Each motor mount on our quadcopter carries a white position lamp, and you are to cover it. The lamp is a round board, 28 mm across and 1.6 thick, lying on the floor of a round recess in an aluminium cover. The recess is 43.2 mm across and 0.5 deep. Two thin leads come up through a rubber grommet, 5 mm across, centred 16.5 mm from the recess's middle, and arch over to the board no higher than 4.5 mm above the floor. Light has to leave upward and sideways. Two of the lamps face up and two face down, in rain, grit and the wash of the propellers. The cover may have to come off again to replace a board. With four on each of 120 aircraft, that makes 480 a year.

It is a plain round shape, and 480 a year do not call for a mould, so I turn it from smoked polycarbonate rod, inside first. Polycarbonate lets the light out and takes a knock from gravel.

The foot is 43 mm across and sits in the 43.2 mm recess, which centres it and hides the joint. It is bonded with silicone that can be cut when a board fails.

The wall at the foot is 1.8 mm, so the inside is 19.7 mm in radius there. The grommet reaches 16.5 + 2.5 = 19 mm, which leaves 0.7 mm.

From the foot the side leans in to a flat top, 11 mm high, so light leaves sideways through the slope as well as through the top. Inside there are 9.2 mm of height, well over the leads' 4.5. The outer corners are rounded to 3 mm, the inner ones to 1 mm.

The model, in CadQuery:

```python
"""Lamp cap."""

import cadquery as cq

CAP_D = 43
CAP_TOP_D = 33
CAP_H = 11
CAP_WALL = 1.8

CAP_OUTSIDE = [(0, 0), (CAP_D / 2, 0), (CAP_D / 2, 3), (CAP_TOP_D / 2, CAP_H), (0, CAP_H)]
CAP_INSIDE = [
    (0, 0),
    (CAP_D / 2 - CAP_WALL, 0),
    (CAP_D / 2 - CAP_WALL, 2.5),
    (CAP_TOP_D / 2 - 1, CAP_H - CAP_WALL),
    (0, CAP_H - CAP_WALL),
]


def turned(points, radius):
    """A solid turned about Z, with both ends of its cone rounded."""
    return (
        cq.Workplane("XZ")
        .polyline(points)
        .close()
        .revolve(360, (0, 0), (0, 1))
        .faces("%CONE")
        .edges("%CIRCLE")
        .fillet(radius)
    )


cap = turned(CAP_OUTSIDE, 3).cut(turned(CAP_INSIDE, 1))

result = cap
```
